In a gripper, this lever turns the vertical stroke of a rod into the horizontal stroke of a jaw. From its pivot, a 2.98 mm ground pin in a slot 3.7 mm wide, the rod's axis lies 5.85 mm to one side. The rod has a notch 2 mm high that is level with the pivot at mid-stroke and moves 2 mm up and down; its flats run from 1.15 to 2.07 mm off the rod's axis, and its rounded root lies at 0.65 mm. The jaw has a slot 2 mm wide, open downwards, from 2.6 to 4.7 mm above the pivot. That slot stands over the pivot at mid-stroke and must move 1.5 mm each way, in step with the rod. A blocked jaw puts 141 N on the rod end and 188 N on the jaw end. 6,000 a year are needed at low cost; they run greased.

The travels fix the arm ratio at 1.5 / 2 = 0.75. An inner arm of 4.5 mm keeps its tip on the notch's flats through the 26.4° swing each way, and the upright arm is then 3.375 mm. With the arms square to each other, the ratio holds over the whole stroke.

Such a profile is slow to mill 6,000 times, so it is metal injection moulded in 42CrMo4, hardened, and ground only in the 3 mm bore. Tips of 1.94 mm leave 0.06 mm in the 2 mm slots, so they stay free without grinding.

The contact wanders 0.97 × sin 26.4° = 0.43 mm along the inner tip. I cut the tip off at 0.47 mm, which keeps the contact and clears the rod's web.

Waists behind the tips clear the lips of notch and slot. They leave necks of 1.34 and 1.42 mm; at 3.5 mm thickness, bending is about 125 and 130 MPa before the notch effect.

CAD program (CadQuery, mm):

```python
"""Lever. The hub lies on the origin, the inner arm along -x, the upright arm along +y."""

from math import acos, atan2, cos, hypot, radians, sin, sqrt
import cadquery as cq

LEAD = 0.3  # lead-in of bores and shafts
PISTON_STROKE = 4
PIVOT_D = 3
ARM_IN, JAW_STROKE = 4.5, 3
ARM_OUT = ARM_IN * JAW_STROKE / PISTON_STROKE
LEVER_T, HUB_R, TIP_SLOT_W = 3.5, 2.4, 2
NOSE = 0.47  # the inner tip is cut off this far past its centre
WAIST_IN_R, WAIST_OUT_R = 0.6, 0.4  # clear the lips of notch and slot
WAIST_IN_AT = 36  # degrees past the inner tip's widest place, where its waist begins
TIP_D = TIP_SLOT_W - 0.06  # as moulded and tumbled, within 0.01


def waist_centres():
    """Centres of the waists of the inner and the upright arm: along the arm, and beside it. Each touches its tip; the upright arm's touches the hub too."""
    inner, outer = TIP_D / 2 + WAIST_IN_R, HUB_R + WAIST_OUT_R
    along = (outer**2 - (TIP_D / 2 + WAIST_OUT_R) ** 2 + ARM_OUT**2) / (2 * ARM_OUT)
    return (ARM_IN - inner * sin(radians(WAIST_IN_AT)), inner * cos(radians(WAIST_IN_AT))), (along, sqrt(outer**2 - along**2))


def touch(start, end, distance):
    """The point at a distance from start towards end, where two circles touch."""
    part = distance / hypot(end[0] - start[0], end[1] - start[1])
    return start[0] + (end[0] - start[0]) * part, start[1] + (end[1] - start[1]) * part


inner, outer = waist_centres()
# The inner arm widens from its waist to the hub, on a line that touches both
lean = atan2(inner[1], inner[0]) + acos((HUB_R + WAIST_IN_R) / hypot(*inner))
hub_x, hub_y = HUB_R * cos(lean), HUB_R * sin(lean)
waist_x, waist_y = inner[0] - WAIST_IN_R * cos(lean), inner[1] - WAIST_IN_R * sin(lean)
tip_x, tip_y = touch((ARM_IN, 0), inner, TIP_D / 2)

# The upright arm's waist runs from the hub to the tip
root_along, root_beside = touch((0, 0), outer, HUB_R)
end_along, end_beside = touch((ARM_OUT, 0), outer, TIP_D / 2)

lever = (
    cq.Workplane("XY")
    # inner arm
    .moveTo(-hub_x, hub_y)
    .lineTo(-waist_x, waist_y)
    .tangentArcPoint((-tip_x, tip_y), relative=False)
    .tangentArcPoint((-tip_x, -tip_y), relative=False)
    .tangentArcPoint((-waist_x, -waist_y), relative=False)
    .lineTo(-hub_x, -hub_y)
    # round the hub to the upright arm
    .tangentArcPoint((root_beside, root_along), relative=False)
    .tangentArcPoint((end_beside, end_along), relative=False)
    .tangentArcPoint((-end_beside, end_along), relative=False)
    .tangentArcPoint((-root_beside, root_along), relative=False)
    .tangentArcPoint((-hub_x, hub_y), relative=False)
    .close()
    .extrude(LEVER_T / 2, both=True)
)

nose = (
    cq.Workplane("XY")
    .box(TIP_D, TIP_D, LEVER_T, centered=(False, True, True))
    .translate((-ARM_IN - NOSE - TIP_D, 0, 0))
)
lever = lever.cut(nose)

for side in (">Z", "<Z"):
    lever = (
        lever.faces(side)
        .workplane(origin=(0, 0, 0))
        .cskHole(PIVOT_D, PIVOT_D + 2 * LEAD, 90)
    )

result = lever
```
